Inside a cabinet's welded frame stands a sheet-metal cage. This upright ties one edge of a cage wall to the frame and takes the screws of 19-inch panels.

Datum: the wall's outer face (x outward), the panels' seat (y backward), the base on which wall and upright stand (z).

- Wall: from y 4 backward; M5 flange screws at y 24, z 128, 858, 1,408 and 1,758, driven from outside through the frame's side openings. Holes may be 0.8 mm out.
- Frame beams: inner faces at x 45, packed with 2 mm shims; M5 nuts at y −22, z 50 and 1,845, up to 1.5 mm out. Their screws, with 12 mm flanges, enter from the cage.
- Panels: M5 threads at x 7.5, z 62 + 44.45n, with n = 0, 6, 7, 8, 12, 13, 15, 16, 22, 23, 29, 30, 33, 36, 38, 40.
- Signal cables: the mirror-image upright passes two through a 20 mm grommet at x 21, z 1,860, and holds one of them in clips on the threads n = 33, 36 and 38. Both hands have these holes.
- It is lowered in after the cage; room ends at z 1,910.
- The base bears the cage's weight.
- 1,600 a year.

Two sets of screws must be reached from opposite sides, and that decides the section. In a Z, the leg on the wall runs backward and the leg on the beams runs forward, so neither covers the other's screws. A channel with both legs backward would hide the wall screws behind its outer leg.

The Z is 43 mm wide, which leaves the 2 mm for shims in the 45 mm gap. Its legs reach 40 mm back and 36 mm forward. As the base carries the weight, 2 mm steel is enough, and it gives an M5 thread 2 / 0.8 = 2.5 turns.

Holes for the wall screws are 6.6 mm, which allows the 0.8 mm of scatter. Those at the beams are 8 mm, for 1.5 mm; the screws' 12 mm flanges still cover them.

The panel threads come within 1 mm of the bend, where folding would pull them out of shape, so they are drilled and tapped afterwards. The rest is laser-cut, since 1,600 a year don't pay for a die 1,890 mm long. There is also a 20.3 mm hole near the top. The finish is powder.

The model, in CadQuery:

```python
"""Right upright."""

import cadquery as cq

HALF_W = 300
HEIGHT = 1995
BASE_Z = (36, 72)
BEAM_W = 30
SILL_Z = (BASE_Z[0], 137)
TOP_BEAM_Z = (1902, HEIGHT)
BEAM_SCREW_Y, BEAM_SCREW_IN = 66, 15
BEAM_SCREW_Z = (SILL_Z[1] - BEAM_SCREW_IN, TOP_BEAM_Z[0] + BEAM_SCREW_IN)
SHIM_T = 2
FLOAT_HOLE = 8
CAGE_T = 2
RACK_X = 225
RACK_HOLE_X = 232.5
RACK_U = 44.45
RACK_Z = 134
FRONT_Y = 88
CAGE_Z = (BASE_Z[1], 1962)
UPRIGHT_LEGS, UPRIGHT_HOLE = (40, 36), 6.6  # wide holes under the flanges of the M5 screws take up the scatter over a wall's height
WALL_SCREW_Y, WALL_SCREW_Z, FACE_BAR_SCREW_Z = 112, (200, 930), (1480, 1830)
SIGNAL_D = 20.3
UPRIGHT_ENTRY = (246, 1932)
CLIP_UNITS = (33, 36, 38)
BAY_COVER_UNITS = (0, 6)
EXHAUST_UNITS, TERMINAL_UNITS, SWITCH_UNITS, GEAR_UNITS, OUTLET_UNITS, VENT_UNITS = (0, 7), (8, 12), (13, 15), (16, 22), (23, 29), (30, 40)
TAPPED_UNITS = sorted({*BAY_COVER_UNITS, *CLIP_UNITS, *EXHAUST_UNITS, *TERMINAL_UNITS, *SWITCH_UNITS, *GEAR_UNITS, *OUTLET_UNITS, *VENT_UNITS})


def grid(us, vs):
    return [(u, v) for v in vs for u in us]


def above(heights, datum):
    return [z - datum for z in heights]


def unit_z(unit):
    return RACK_Z + RACK_U * unit


wide = HALF_W - BEAM_W - SHIM_T - RACK_X - CAGE_T
bend = 2 * CAGE_T  # outside radius; the inside radius is CAGE_T

upright = (
    cq.Workplane("XY")
    .moveTo(0, UPRIGHT_LEGS[0])
    .lineTo(0, bend)
    .tangentArcPoint((bend, 0), relative=False)
    .lineTo(wide - CAGE_T, 0)
    .tangentArcPoint((wide, -CAGE_T), relative=False)
    .lineTo(wide, -UPRIGHT_LEGS[1])
    .lineTo(wide + CAGE_T, -UPRIGHT_LEGS[1])
    .lineTo(wide + CAGE_T, -CAGE_T)
    .tangentArcPoint((wide + CAGE_T - bend, CAGE_T), relative=False)
    .lineTo(bend, CAGE_T)
    .tangentArcPoint((CAGE_T, bend), relative=False)
    .lineTo(CAGE_T, UPRIGHT_LEGS[0])
    .close()
    .extrude(CAGE_Z[1] - CAGE_Z[0])
)

rack_holes = (
    cq.Workplane("XZ")
    .pushPoints(grid([RACK_HOLE_X - RACK_X], above(map(unit_z, TAPPED_UNITS), CAGE_Z[0])))
    .circle(5 / 2)
    .extrude(-CAGE_T)
)
signal_entry = (
    cq.Workplane("XZ")
    .center(UPRIGHT_ENTRY[0] - RACK_X, UPRIGHT_ENTRY[1] - CAGE_Z[0])
    .circle(SIGNAL_D / 2)
    .extrude(-CAGE_T)
)
wall_holes = (
    cq.Workplane("YZ")
    .pushPoints(grid([WALL_SCREW_Y - FRONT_Y], above(WALL_SCREW_Z + FACE_BAR_SCREW_Z, CAGE_Z[0])))
    .circle(UPRIGHT_HOLE / 2)
    .extrude(CAGE_T)
)
beam_holes = (
    cq.Workplane("YZ")
    .workplane(offset=wide)
    .pushPoints(grid([BEAM_SCREW_Y - FRONT_Y], above(BEAM_SCREW_Z, CAGE_Z[0])))
    .circle(FLOAT_HOLE / 2)
    .extrude(CAGE_T)
)

result = upright.cut(rack_holes).cut(signal_entry).cut(wall_holes).cut(beam_holes)
```
